Piston of a hydraulic cylinder that balances a robot's arm; 200 a year.

- Runs in a honed 63 mm barrel. Oil on the rod's side, up to 330 bar; filtered air on the other.
- Rod: 35 mm, with an M27 x 2 end 26 mm long beyond its shoulder. The joint is drawn to 80 kN and must be oil-tight. The rod is held by flats; the piston has to be turned from its air side.
- Between the ends of travel there is room for a piston 50 mm long.
- The pull follows the arm's swing all day, with some side load, as the cylinder pivots at both ends.
- Steel must not touch the barrel.
- Oil that passes the piston is lost, and the arm's balance with it.

At 330 bar the ring of 2,155 mm² pulls with 71 kN. The 80 kN preload stays above that, so the threaded joint never opens.

The piston is turned from C45, with pilot and all grooves cut in one chucking so that they run true to each other. It is 62.6 mm across, 0.2 mm clear of the barrel all round. Two guide bands, 31 mm apart, do the touching and take the side load.

Between them, from the oil outward, lie a step seal that bears the pressure and a lip seal that catches what passes it. With these four grooves side by side the piston is 42 mm long.

The rod enters a 35.03 mm pilot, 16 mm deep, which centres it better than a thread can. An O-ring groove in that pilot stops oil from creeping out along the thread. Two 6 mm holes, 40 mm apart in the air-side face, take a pin spanner.

The part in CadQuery (millimetres):

```python
"""Piston."""

import cadquery as cq

PISTON_D = 63
PISTON_L = 42
ROD_D = 35
ROD_M = 27
ROD_END = 26

RUNNING_GAP = 0.4  # on the diameter: bands and seals touch the barrel, the steel does not
EDGE = 0.5
PIN_D, PIN_DEPTH = 6, 8
# face, root, z, width: diameters of the face that it is cut in, and of its root
PISTON_GROOVES = {
    "Piston band": [(PISTON_D, PISTON_D - 3, z, 5.6) for z in (5.5, 36.5)],
    "Piston step seal": [(PISTON_D, 52, 26.5, 4.2)],
    "Piston lip seal": [(PISTON_D, 53, 15.5, 8)],
    "Piston O-ring": [(ROD_D, 39.9, 36, 3.6)],
}


def channel(face, root, z, width):
    return (
        cq.Workplane("XY", origin=(0, 0, z - width / 2))
        .circle(max(face + 1, root) / 2)
        .circle(min(face - 1, root) / 2)
        .extrude(width)
    )


# threads are plain, at their major diameter
piece = (
    cq.Workplane("XY")
    .circle((PISTON_D - RUNNING_GAP) / 2)
    .extrude(PISTON_L)
    .faces("<Z").edges().chamfer(EDGE)
    .faces(">Z").workplane()
    .cboreHole(ROD_M, ROD_D + 0.03, PISTON_L - ROD_END)
    .faces(">Z").edges().chamfer(EDGE)
)

for grooves in PISTON_GROOVES.values():
    for groove in grooves:
        piece = piece.cut(channel(*groove))

# the two small ones take a pin spanner
pin_hole = (
    cq.Workplane("XZ")
    .polyline([(0, 0), (PIN_D / 2, 0), (PIN_D / 2, PIN_DEPTH), (0, PIN_DEPTH + 0.3 * PIN_D)])
    .close()
    .revolve(360, (0, 0, 0), (0, 1, 0))
)
for x in (-20, 20):
    piece = piece.cut(pin_hole.translate((x, 0, 0)))

result = piece
```
